Three of these, 120 degrees apart, carry a robot's lamp column above a steel deck. Datum: the column's axis and the deck's top; x points outward along the leg, y across it.

- Column's foot plate: underside 141 up. M6 screws rise through it into the column at x 77.1, y ±44.5.
- Deck: M5 threads at x 120, y ±44.
- Ballast: 66 wide, 90 high, 250 g, on the outer side; M3 screws at y ±40, 56 up. Its lamp leads must pass inward above it, under the foot plate.
- Inverter in the middle: reaches x 85.
- Light ring: its bore has a radius of 186.
- Load: a 200 N shove on the column, 1,063 above the deck, from any side.
- Dry, under a cover.
- 1,200 a year.

The screws at the top lie inward and those at the bottom outward, so the leg is a Z, folded from 3 mm steel and powder coated. It is 120 wide, which takes both pairs of screws and the ballast. The web stands at x 96 to 99, clear of the inverter. Three millimetres also gives the ballast's M3 screws their thread.

A notch 52 wide, from 108 mm up, lets the lamp leads in. It leaves two tabs of 34 mm at the top, and these are the weak place. The shove pulls on one leg with 200 × 922 / (1.5 × 97.5) = 1,260 N. From the edge of the screw's head to the middle of the web is 15.4 mm, so each tab sees 630 × 15.4 / 51 mm³ = 190 MPa, under the 235 MPa at which the steel yields. The foot is not notched: 1,450 N × 18.25 / 180 mm³ = 147 MPa.

The model, in CadQuery:

```python
"""Pedestal leg. Its z is measured from the ground, so the deck's top lies at z = 277."""

import math
import cadquery as cq

PLATE = 5
SHEET = 3
CLEAR = {3: 3.4, 4: 4.5, 5: 5.5, 6: 6.6, 8: 9}  # clearance holes, ISO 273 medium
SIDES = (-1, 1)  # left, right
SLOT_TOP = 272
RING_Z = SLOT_TOP + PLATE
FOOT_PLATE_TOP = 430
LAMPS = 6
RIB_TURN = 180 / LAMPS  # degrees from the leg's middle to each of its M6 screws
PORT_R = 89
FOOT_PLATE_T = 12
LEG_R = 96
LEG_W = 120
LEG_TAB_R = 66
LEG_FOOT_R = 133
LEG_SCREW = (120, 44)
LEG_NOTCH = (52, 385)
BALLAST_HOLES = 80
BALLAST_Z = 333
LEG_TOP = FOOT_PLATE_TOP - FOOT_PLATE_T


def polar(r, degrees):
    return r * math.cos(math.radians(degrees)), r * math.sin(math.radians(degrees))


def bend_edges(*corners):
    """A selector of the edges across the sheet at two corners (x, z)."""
    first, second = [cq.selectors.NearestToPointSelector((x, 0, z)) for x, z in corners]
    return first + second


run = [(LEG_TAB_R, LEG_TOP - SHEET), (LEG_R, LEG_TOP - SHEET), (LEG_R, RING_Z), (LEG_FOOT_R, RING_Z)]
far = [
    (LEG_FOOT_R, RING_Z + SHEET),
    (LEG_R + SHEET, RING_Z + SHEET),
    (LEG_R + SHEET, LEG_TOP),
    (LEG_TAB_R, LEG_TOP),
]
port = polar(PORT_R, RIB_TURN)

leg = (
    cq.Workplane("XZ")
    .polyline(run + far)
    .close()
    .extrude(LEG_W / 2, both=True)
    .edges(bend_edges(run[1], far[1]))
    .fillet(SHEET)
    .edges(bend_edges(run[2], far[2]))
    .fillet(2 * SHEET)
)

# lets the lamp leads in, and leaves two tabs
notch = (
    cq.Workplane("YZ")
    .center(0, LEG_NOTCH[1] + LEG_TOP / 2)
    .rect(LEG_NOTCH[0], LEG_TOP)
    .extrude(LEG_FOOT_R)
    .edges("|X")
    .fillet(6)
)
leg = leg.cut(notch)

for (x, y), m in ((port, 6), (LEG_SCREW, 5)):
    leg = leg.cut(
        cq.Workplane("XY")
        .pushPoints([(x, s * y) for s in SIDES])
        .circle(CLEAR[m] / 2)
        .extrude(LEG_TOP)
    )

leg = leg.cut(
    cq.Workplane("YZ")
    .pushPoints([(s * BALLAST_HOLES / 2, BALLAST_Z) for s in SIDES])
    .circle(3 / 2)
    .extrude(LEG_FOOT_R)
)

result = leg
```
